A projector tray tilts on top of a round steel post. This part links the two. The pivot axis is the datum.

- Post: 30 mm across, painted, upright; its top is 12 mm above the pivot
- Pivot: M6 bolt through the post
- Lock: a second M6 bolt through the post, parallel and 47 mm below, with a hand knob. Under its head is a square neck, 6 mm wide and 3 mm long, by which this part must keep the bolt from turning
- Above: a steel plate, 100 x 100 mm, joined for good, its underside 20 mm above the pivot
- Tilt at least 10° each way, ending on solid stops
- Must hold 9 N m at any angle with 2 N m on the knob
- Made 20,000 times a year

A U of 3 mm DC01 astride the post gives the pivot two supports and the lock two friction faces. A progressive die makes it; then it is tumbled, welded under the plate and powder coated.

The web's underside is 17 mm above the pivot. At 12° the post's top edge swings up to 14.9 mm, so it clears.

Each cheek has an arc slot, 7 mm wide, at 47 mm radius. The square neck rides in one of them and can't turn; 3 mm of sheet takes its whole length. The slot's ends meet the neck at 12° and form the stops.

The cheeks are 30.7 mm apart at the web and lean in to 30 mm at their tips, so the knob presses them on the post and doesn't first have to close a gap. At 2 N m the bolt pulls about 1670 N: 2 x 0.15 x 1670 x 0.047 = 24 N m.

Cheeks are 50 mm wide with 16 mm corners.

The model, in FreeCAD:

```python
"""Tilt bracket. z = 0 is the underside of its web, 17 mm above the pivot axis; pivot_z and top_z are heights above the floor."""

import math
import FreeCAD as App
import Part
from FreeCAD import Vector

plate_t, bend_r = 2.5, 2.5  # thickness of the plate above; the bracket's inside bend radius
side_gap = 0.35
inner_d = 30
tray_t = 1.5
top_z = 1050
cheek_w, cheek_depth, cheek_corner, cheek_t = 50, 73, 16, 3
pivot_z, clamp_r, tilt_max = 1026, 47, 12
arc_w = 7
neck_w = 6
tilt_hole = 6.5
cheek_in = inner_d + 2 * side_gap
cheek_toe = side_gap / cheek_depth  # the cheeks close in until their tips lie on the tube
pad_z = top_z - tray_t - plate_t
web_z = pad_z - cheek_t
arc_half = tilt_max + math.degrees((neck_w / 2 - math.sqrt(arc_w**2 - neck_w**2) / 2) / clamp_r)  # its ends meet the neck's corners


def edges_along(shape, axis, z):
    """The straight edges parallel to axis at height z."""
    return [
        e
        for e in shape.Edges
        if len(e.Vertexes) == 2
        and abs(e.CenterOfMass.z - z) < 1e-5
        and (e.Vertexes[1].Point - e.Vertexes[0].Point).cross(axis).Length < 1e-5
    ]


def channel(inside, depth, length, corner, t=plate_t, toe=0):
    """A U along y, open downward, with the underside of its web at z = 0; its legs lean in by the slope toe."""

    def block(half, top, radius):
        outline = [
            Vector(s * (half + toe * z), -length / 2, z)
            for s, z in ((-1, -depth), (1, -depth), (1, top), (-1, top))
        ]
        solid = Part.Face(Part.makePolygon(outline + outline[:1])).extrude(Vector(0, length, 0))
        return solid.makeFillet(radius, edges_along(solid, Vector(0, 1, 0), top))

    u = block(inside / 2 + t, t, bend_r + t).cut(block(inside / 2, 0, bend_r))
    return u.makeFillet(corner, edges_along(u, Vector(1, 0, 0), -depth))


pivot = Vector(-inner_d, 0, pivot_z - web_z)  # where the cuts through both cheeks start


def arc_point(radius, angle):
    """A point about the pivot, its angle measured from straight down."""
    a = math.radians(angle)
    return pivot + Vector(0, radius * math.sin(a), -radius * math.cos(a))


arc_in, arc_out = clamp_r - arc_w / 2, clamp_r + arc_w / 2
through = Vector(2 * inner_d, 0, 0)

hole = Part.makeCylinder(tilt_hole / 2, 2 * inner_d, pivot, Vector(1, 0, 0))

# the slot's round ends bulge along the arc
end_y = arc_w / 2 * math.cos(math.radians(arc_half))
end_z = arc_w / 2 * math.sin(math.radians(arc_half))
right_end = arc_point(clamp_r, arc_half) + Vector(0, end_y, end_z)
left_end = arc_point(clamp_r, -arc_half) + Vector(0, -end_y, end_z)
slot_arcs = [
    Part.Arc(arc_point(arc_out, -arc_half), arc_point(arc_out, 0), arc_point(arc_out, arc_half)),
    Part.Arc(arc_point(arc_out, arc_half), right_end, arc_point(arc_in, arc_half)),
    Part.Arc(arc_point(arc_in, arc_half), arc_point(arc_in, 0), arc_point(arc_in, -arc_half)),
    Part.Arc(arc_point(arc_in, -arc_half), left_end, arc_point(arc_out, -arc_half)),
]
slot = Part.Face(Part.Wire([arc.toShape() for arc in slot_arcs])).extrude(through)

bracket = channel(cheek_in, cheek_depth, cheek_w, cheek_corner, cheek_t, cheek_toe).cut(hole).cut(slot)

result = bracket
Part.show(result)
```
